Shoes and sticks must not get under the side of our mower's deck, where blades swing at 3,000 rpm. Design the guard for the outermost gap; there's one on each side of the mower, so 10,000 a year.

Heights count from the blades' plane. The deck offers two upright holes of 4.1 mm, 141.9 mm apart, in sockets that run from -3 to 16. A push-on clip for a 4 mm shaft holds each end on top and needs 3 mm of length there. The guard must pass below the blades. At the lowest setting the blades run 20 mm above the ground, and at least 8 mm must stay free under the guard.

Below its highest setting the deck floats: it rises as soon as something pushes it up with about 30 N. At the highest, about 60 N lifts the mower's front instead. Grass must still get in to be cut. The guard is always wet and scraped by sand.

Grass has to pass and a shoe must not, so the guard is a thin bar and not a wall. One piece of 4 mm stainless rod, bent up at both ends, fills the holes and needs no coating that sand would scrape off.

The bar hangs with its middle at -7.5. Its underside is then at -9.5, which leaves 10.5 mm to the ground at the lowest cut. The legs rise 27 mm from the bar's middle line and stand 3.5 mm out of the sockets for the clips.

The highest setting gives the worst load. With 60 N in the middle and free ends, the moment is 60 × 142 / 4 = 2,130 N mm, or 340 MPa in a 4 mm round. The legs' hold in the sockets lowers that, and hard-drawn rod bears it.

Both bends have a radius of 5 mm on the middle line and lie in one plane, so a simple bender makes the rod in two strokes.

The model, in build123d:

```python
"""Short guard rod, drawn with its bar's middle line at z = 0, which is 7.5 below the blades' plane. DECK_RIM, ROD_Z and ROD_TOP count from the blades' plane."""

import math
from build123d import *

DECK_RIM = 16
RODS = {"long": ((121, 187), (327, 209)), "middle": ((134, 200), (309, 219)), "short": ((150, 212), (291, 228))}
ROD_D, ROD_Z, ROD_BEND, ROD_TOP = 4, -7.5, 5, DECK_RIM + 3.5


def rod_length(name):
    return round(math.dist(*RODS[name]), 1)


name = "short"

length, rise = rod_length(name), ROD_TOP - ROD_Z
with BuildPart() as rod:
    with BuildLine(Plane.XZ) as path:
        FilletPolyline((0, rise), (0, 0), (length, 0), (length, rise), radius=ROD_BEND)
    with BuildSketch(Plane.XY.offset(rise)):
        Circle(ROD_D / 2)
    sweep(path=path.line)

result = rod.part
```
